The cutter motor of a robotic mower stands on the floor of a plastic cup, and its shaft goes down through that floor into the wet. A seal is needed between the motor's face and the floor.

- The motor's face is flat and 57 mm in diameter, with a 22 mm spigot in the middle.
- Six plastic posts of 7 mm diameter stand on the cup's floor, on a 40 mm circle. The motor bears on them, and six M4 screws pass through them.
- With the motor down on its posts, 0.8 mm is left between face and floor.
- Water and wet grass come up round the spigot and through the screw holes.
- The motor may reach 90 °C.
- The seal must not set the motor's height or tilt it.
- 20,000 a year.

Both faces are flat and the gap is even, so a flat sheet will do, cut on a steel-rule die; no mould is needed. EPDM stands water and 90 °C.

I take 1 mm sheet. The 0.8 mm gap squeezes it by a fifth, and the posts, not the rubber, are meant to set the motor's height. The sheet reaches 26.9 mm from the middle, 1.6 mm inside the motor's edge, and the middle hole is 22.4 mm, to slip over the spigot.

Water can also come up the screw holes, so the sheet has to seal round each post as well as round the spigot. Six holes of 7.8 mm clear the posts by 0.4 mm all round, which leaves the rubber somewhere to go, and 3 mm of sheet remains round them.

Solid rubber in a wide band is too stiff. A full disc of 56 mm would have 1780 mm² of face and 393 mm² of free edge, a shape factor of 4.5, so even a soft grade of 40 Shore A would need about 11 MPa, or 19 kN, to be squeezed by a fifth. Six M4 screws pull about 15 kN, and the plastic floor would bow before that. Such a disc would hold the motor off its posts. So the sheet is cut back to a band 3 mm wide round the spigot's hole and round each post's hole: a 28.4 mm disc with six lobes of 13.8 mm diameter, still in one piece. It has 820 mm² of face and 490 mm² of free edge, a shape factor of 1.7, and in the same grade takes about 1.4 kN. Whether the screws bring the motor fully down on its posts has to be checked on the first assemblies, and a soft grade helps.

CAD program (CadQuery, mm):

```python
"""Motor gasket."""

import cadquery as cq

STANDOFF = 7
MOTOR_PCD = 40
BAND = 3  # round each hole; a full disc would be too stiff for the screws
MOTOR_GASKET = (22.4 + 2 * BAND, 22.4)


def pins(d):
    """Six discs of diameter d on the motor's pitch circle."""
    return cq.Workplane("XY").polarArray(MOTOR_PCD / 2, 0, 360, 6).circle(d / 2).extrude(1)


gasket = (
    cq.Workplane("XY")
    .circle(MOTOR_GASKET[0] / 2)
    .circle(MOTOR_GASKET[1] / 2)
    .extrude(1)
    .union(pins(STANDOFF + 0.8 + 2 * BAND))
    .cut(pins(STANDOFF + 0.8))
)

result = gasket
```
